Heights here are from the joint face of a robot collision sensor's two housings, minus toward the tool. This half carries a hardened ring that a piston loads toward the tool with 7,080 N, or with all of it on one side.

The ring's flange, 164 × 4 mm, rests at −14.5; its pilot below is 139.8 mm. Six M5 × 12 screws on 152 mm (45°, then every 60°) and two 6 mm dowels (15°, 195°) hold it. The other half is 200 mm across, as this one must be, and has a 171.8 mm spigot, six M6 × 30 screws reaching to −13 on 186 mm (30°, then every 60°), and 6 mm dowels on 186 mm (15°, 195°).

Six M8 robot screws pass on 186 mm (45°, then every 60°), heads 13 × 8 mm, tightened from the tool side. Outside a 70 mm radius, stay above −40. The inside must breathe through a 3 mm thick porous pad, 21.8 × 7.8 mm, at 255°. Yearly need: 300.

Everything that must be concentric or square lies on one side: joint face, ledge and both bores. I turn them in one chucking from 7075-T6, then mill and hard anodise. Threads and dowel holes are plugged for the anodising: a coat 0.05 mm thick, half of it grown outward, would close a dowel hole by another 0.05 mm.

Except over the pad, the ledge has 13 mm or more of metal beneath it, so the ring's load passes into a thick section. M6 threads 15 mm deep take the 13 mm of screw. The M8 heads sit in pockets 14 mm wide and 10.5 mm deep at the rim, open outward, which leaves 17 mm under each head. The underside is a 4° cone.

Dowels are pressed in here, in holes reamed 0.02 mm under size, so the mating pieces can have the round hole and slot. The pad lies flush in the cone over a 2 mm deep plenum. From there a 3 mm vent comes up in the 4 mm gap between the ring's flange and the 172 mm wall.

CAD program (CadQuery, mm):

```python
"""Tool-side housing. Carries seat ring and breather. Origin: the middle of the joint face."""

from math import cos, hypot, radians, sin, sqrt, tan
import cadquery as cq

OUTER_D = 200
CONE = 4  # degrees, of the underside
EDGE, FINE_EDGE = 0.4, 0.2
LEAD_IN = 1
PRESS = 0.02  # a dowel's tight hole is reamed so much under
DRILL_POINT = 140
PITCH = {3: 0.5, 5: 0.8, 6: 1, 8: 1.25, 10: 1.5}
CLEARANCE = {3: 3.4, 5: 5.5, 6: 6.6, 8: 9, 10: 11}
RING_D = 140
FLANGE_D = 164
RING_CIRCLE = 152
RING_SCREW = 5
RING_TAP, RING_DRILL = 9.5, 11
DOWEL_D, DOWEL_DEPTH = 6, 8
DOWEL_ANGLES = (15, 195)
DOWEL_ROOM = 2  # drilled past each dowel
HOUSING_T = 27.5
ROOM_D, ROOM_DEPTH = 172, 14.5
MOUNT_CIRCLE = 186
MOUNT_SCREW = 8
MOUNT_ANGLES = range(45, 360, 60)
POCKET_W, POCKET_DEPTH = 14, 10.5
HOUSING_SCREW = 6
HOUSING_SCREW_ANGLES = range(30, 360, 60)
HOUSING_TAP, HOUSING_DRILL = 15, 18
BREATHER_ANGLE = 255
BREATHER_L, BREATHER_W, BREATHER_R = 22, 8, 3
BREATHER_T = 3
PLENUM_L, PLENUM_W, PLENUM_DEPTH, VENT_D = 18, 4.5, 2, 3
R = OUTER_D / 2
SLOPE = tan(radians(CONE))
POCKET_FLOOR = POCKET_DEPTH - HOUSING_T
VENT_R = (FLANGE_D + ROOM_D) / 4


def polar(r, angle, z=0):
    return (r * cos(radians(angle)), r * sin(radians(angle)), z)


def circle_of(diameter, angles, z=0):
    return [polar(diameter / 2, a, z) for a in angles]


def cone_z(r):
    """The height of the conical underside at a radius, from the seam."""
    return -HOUSING_T - (R - r) * SLOPE


def point_length(d, angle=DRILL_POINT):
    return d / 2 / tan(radians(angle / 2))


def turned(points):
    """A solid of revolution about Z, from its section's points (r, z)."""
    return cq.Workplane("XZ").polyline(points).close().revolve(360, (0, 0, 0), (0, 1, 0))


def hole(d, depth, core=None, core_depth=None):
    """A drilled hole down from z = 0 with a countersunk mouth; a tapped or counterbored one goes on at its core's size."""
    core, core_depth = core or d, core_depth or depth
    step = [(core / 2, -depth), (core / 2, -core_depth)] if core < d else []
    return turned([(0, 0), (d / 2 + EDGE, 0), (d / 2, -EDGE), (d / 2, -depth), *step, (0, -core_depth - point_length(core))])


def tapped(d, depth, drilled):
    return hole(d, depth, d - PITCH[d], drilled)


def drill(body, tool, points):
    for p in points:
        body = body.cut(tool.translate(p))
    return body


def notch_mouth(width):
    """Where the flank of a notch in the rim turns into the chamfer of its mouth."""
    return sqrt(R**2 - (width / 2) ** 2) - EDGE


def notch(width, z):
    """A round-ended notch in the rim, about the mounting circle."""
    half, mouth, middle = width / 2, notch_mouth(width), MOUNT_CIRCLE / 2
    return (
        cq.Workplane("XY", origin=(0, 0, z))
        .moveTo(middle, half)
        .threePointArc((middle - half, 0), (middle, -half))
        .lineTo(mouth, -half)
        .lineTo(mouth + half, -width)
        .lineTo(mouth + half, width)
        .lineTo(mouth, half)
        .close()
        .extrude(-HOUSING_T)
    )


def is_underside_edge(edge):
    """Whether an edge of the underside is of its bore or a notch, not of the rim or a notch's mouth."""
    middle = edge.positionAt(0.5)
    return edge.geomType() != "LINE" and edge.Length() > 2 and hypot(middle.x, middle.y) < R - 2


def tool_side_housing_section():
    rim = R - EDGE * cos(radians(CONE))
    bore = RING_D / 2 + FINE_EDGE * cos(radians(CONE))
    return [
        (ROOM_D / 2, -LEAD_IN), (ROOM_D / 2 + LEAD_IN, 0),
        (R - FINE_EDGE, 0), (R, -FINE_EDGE),
        (R, cone_z(R) + EDGE), (rim, cone_z(rim)),
        (bore, cone_z(bore)), (RING_D / 2, cone_z(RING_D / 2) + FINE_EDGE),
        (RING_D / 2, -ROOM_DEPTH - LEAD_IN), (RING_D / 2 + LEAD_IN, -ROOM_DEPTH),
        (ROOM_D / 2, -ROOM_DEPTH),
    ]


part = turned(tool_side_housing_section())

# Pockets for the mounting screws
pocket = notch(POCKET_W, POCKET_FLOOR)
for angle in MOUNT_ANGLES:
    part = part.cut(pocket.rotate((0, 0, 0), (0, 0, 1), angle))
part = part.faces("%CONE").sort(lambda f: f.Area())[-1].edges().filter(is_underside_edge).chamfer(FINE_EDGE)
part = (
    part.edges("%CIRCLE")
    .filter(lambda e: abs(e.Center().z - POCKET_FLOOR) < EDGE and e.radius() > R - EDGE)
    .chamfer(FINE_EDGE)
)

# Screw and dowel holes
mount_hole = hole(CLEARANCE[MOUNT_SCREW], HOUSING_T).rotate((0, 0, 0), (1, 0, 0), 180)
part = drill(part, mount_hole, circle_of(MOUNT_CIRCLE, MOUNT_ANGLES, POCKET_FLOOR))
part = drill(part, tapped(HOUSING_SCREW, HOUSING_TAP, HOUSING_DRILL), circle_of(MOUNT_CIRCLE, HOUSING_SCREW_ANGLES))
part = drill(part, tapped(RING_SCREW, RING_TAP, RING_DRILL), circle_of(RING_CIRCLE, MOUNT_ANGLES, -ROOM_DEPTH))
part = drill(
    part,
    hole(DOWEL_D - PRESS, DOWEL_DEPTH + DOWEL_ROOM),
    circle_of(MOUNT_CIRCLE, DOWEL_ANGLES) + circle_of(RING_CIRCLE, DOWEL_ANGLES, -ROOM_DEPTH),
)

# Breather seat and plenum, square to the conical underside
breather_r = (RING_D + BREATHER_L) / 2
plenum = (
    cq.Workplane("XY", origin=(0, 0, BREATHER_T + PLENUM_DEPTH))
    .slot2D(PLENUM_L, PLENUM_W)
    .extrude(-HOUSING_T)
)
breather = (
    cq.Workplane("XY", origin=(-BREATHER_W / 2, 0, BREATHER_T))
    .rect(BREATHER_L + BREATHER_W, BREATHER_W)
    .extrude(-HOUSING_T)
    .edges("|Z")
    .fillet(BREATHER_R)
    .union(plenum)
    .rotate((0, 0, 0), (0, 1, 0), -CONE)
    .translate((breather_r, 0, cone_z(breather_r)))
    .rotate((0, 0, 0), (0, 0, 1), BREATHER_ANGLE)
)
vent = (
    cq.Workplane("XY", origin=polar(VENT_R, BREATHER_ANGLE, -ROOM_DEPTH))
    .circle(VENT_D / 2)
    .extrude(-HOUSING_T)
)
part = part.cut(breather).cut(vent)

result = part
```
